- Keeps an upright adjusting screw from rising out of its seat, so that a grinder's roller holder follows it down as well as up.
- It sits on the screw's plain 10 mm shank, turns with it, and runs under the flat end of a fixed bush, 12.6 mm outside and 10.2 inside.
- Datum: that end face. End play is set to 0.1 mm at assembly, so the part must be fixable at any height.
- The sliding holder comes up to 11.1 mm below the datum.
- The housing wall stands 12 mm from the screw's axis. Hands and tools reach in from the opposite side only.
- The holder weighs under 10 kg and sinks by itself; allow 100 N for friction and grit.
- Annual quantity: 400.

End play has to be set on the spot, which rules out a fixed shoulder or a ring in a groove. A plain collar with one set screw can be pushed up against a 0.1 mm feeler and locked.

It is turned from free-cutting steel and blackened, which adds almost nothing to a bore that must stay close.

- **Bore 10.03 mm:** it slides on the 10 mm shank with very little tilt, so its end face runs flat on the bush.
- **Outside 18 mm:** this leaves 3 mm to the housing wall and a wall of 4 mm for the thread.
- **Length 10 mm:** with the play it takes 10.1 of the 11.1 mm available, so the holder stays 1 mm clear at its highest.
- **M4 cross thread at mid-length:** on one side only, so it can be turned toward the open side for the key.

At 100 N the bush's end ring of 43 mm2 presses on it with 2.3 MPa. The outer edges have 0.5 mm chamfers.

CAD program (CadQuery, mm):

```python
"""Height collar. z = 0 is its lower end, on the screw's axis; the datum, the bush's end face, lies above it at z = 10.1."""

import cadquery as cq

COLLAR_L = 10

bore = 10.03
outside = 18
screw = 4

ring = (
    cq.Workplane("XY")
    .circle(outside / 2)
    .extrude(COLLAR_L)
    .edges("%CIRCLE")
    .chamfer(0.5)
    .faces(">Z")
    .workplane()
    .hole(bore)
)

screw_hole = (
    cq.Workplane("YZ")
    .center(0, COLLAR_L / 2)
    .circle(screw / 2)
    .extrude(outside)
)

result = ring.cut(screw_hole)
```
